Two upright walls, left and right, join the base of a robot head to the block that holds its neck bearings. 40 are needed a year.

Take the wall's screw line as datum, with y to the rear from the neck axis and z up from the base.

- The base below and the bearing block above, 65 mm higher, are each held by two M3 screws on the line, at y = −20 and y = 52.
- Sheet covers close the pedestal at y = −38 and y = 70. Each takes one M3 screw on the line, 8 mm up.
- The covers' side edges lie 4 mm outboard of the line. A circuit board's edge lies 6 mm inboard of it.
- At neck stall the pedestal takes 13 N m sideways. The two walls' screw lines are 56 mm apart.

Everything that meets this wall meets one of its four edges, so a plain block with threaded edges does the job. It is sawn from 8 mm 6061 bar to 108 × 65 mm, then drilled and tapped in a jig and anodised.

With the screw line in the middle of the 8 mm, each M3 thread has 2.5 mm of metal on both sides. The outer face lies flush with the covers, and the inner face stays 2 mm clear of the circuit board. Being symmetrical across its thickness, the same piece serves left and right.

Sideways load pulls one wall up with 13 / 0.056 = 232 N, or 116 N a screw, which is light work for M3. Threads are 9 mm deep at top and bottom, and 7 mm for the covers.

CAD program (CadQuery, mm):

```python
"""Pedestal wall."""

import cadquery as cq

PEDESTAL_HALF, PEDESTAL_FRONT, PEDESTAL_BACK = 32, -38, 70
WALL_T = 8
WALL_H = 65
TOP_T = 21
WALL_X = PEDESTAL_HALF - WALL_T / 2
WALL_SCREWS = [(s * WALL_X, y) for s in (1, -1) for y in (PEDESTAL_FRONT + 18, PEDESTAL_BACK - 18)]
COVER_SCREWS = [(s * WALL_X, z) for s in (1, -1) for z in (8, WALL_H + TOP_T - 6)]
Y = cq.Vector(0, 1, 0)
Z = cq.Vector(0, 0, 1)

PITCH = {2: 0.4, 2.5: 0.45, 3: 0.5, 4: 0.7}


def tapped(start, way, d, depth):
    """Blind threads, drilled three pitches deeper."""
    plane = cq.Plane(origin=start, normal=way)
    thread = cq.Workplane(plane).circle(d / 2).extrude(depth)
    drill = cq.Workplane(plane).circle((d - PITCH[d]) / 2).extrude(depth + 3 * PITCH[d])
    return thread.union(drill)


def wall_threads():
    """Start, direction and depth of each M3 thread in a pedestal wall."""
    ends = [((0, y, COVER_SCREWS[0][1]), way, 7) for y, way in ((PEDESTAL_FRONT, Y), (PEDESTAL_BACK, -Y))]
    return ends + [((0, y, z), way, 9) for _, y in WALL_SCREWS[:2] for z, way in ((0, Z), (WALL_H, -Z))]


wall = cq.Workplane("XY", origin=(0, PEDESTAL_FRONT, 0)).box(
    WALL_T, PEDESTAL_BACK - PEDESTAL_FRONT, WALL_H, centered=(True, False, False)
)
for start, way, depth in wall_threads():
    wall = wall.cut(tapped(start, way, 3, depth))

result = wall
```
